When a robot's wheel hits a rut, this part ends the spring's travel softly. It sits round a 20 mm guide rod, on a flat seat, inside a coil spring of 32 mm bore. A steel landing face, 21 to 28 mm across, in the end of a sleeve of 30.5 mm, stands 28 mm above the seat at rest and comes down as the wheel rises; contact is wanted after 20 mm. The springs carry the steady load up to that point, so the part takes only shocks, of about 0.8 kN. Mud and water reach it, and it must stay on its rod without other parts. Eighty a year.

A shock absorber this small can be a plain rubber ring. Natural rubber springs back well, and rings cut from extruded tube need no mould.

The length follows from the travel: 28 - 20 = 8 mm. The bore is 19.5 mm, so the ring is stretched onto the rod and grips it without glue.

The outside has to leave room for bulging, since squeezed rubber keeps its volume. A ring of 29 mm in common rubber of 60 Shore A, with a modulus of about 4 MPa, would give by about a third under the 0.8 kN shock, swell to about 33 mm and jam in the 32 mm spring. So the outside is 27 mm and the rubber is 70 Shore A, of about 5.5 MPa. At 27 mm, a little more once stretched onto the rod, there is about 2.3 mm of air to the spring all round. The shock puts about 2.9 MPa on the rubber. The ring also gives by about a third, but swells only to about 30.4 mm, and clears the coils by about 0.8 mm all round. It would touch them at a squeeze of about 44%; how far the shock really squeezes it is to be tested.

The model, in FreeCAD:

```python
"""Bump stop, cut from natural rubber tube of 70 Shore A."""

import FreeCAD as App
import Part
from FreeCAD import Vector

CARRIER_Z = 145
CARRIER_HIGH = 63
ROD_D = 20
BUMP = 20
SPRING_SEAT = 10
SLEEVE_FROM = 246
BUMP_STOP_D = 27  # leaves the squeezed ring room to swell inside the spring
SPRING_FROM = CARRIER_Z + CARRIER_HIGH + SPRING_SEAT


def make_bump_stop():
    high = SLEEVE_FROM - SPRING_FROM - BUMP
    stop = Part.makeCylinder(BUMP_STOP_D / 2, high)
    bore = Part.makeCylinder((ROD_D - 0.5) / 2, high + 2, Vector(0, 0, -1))
    return stop.cut(bore)


result = make_bump_stop()
Part.show(result)
```
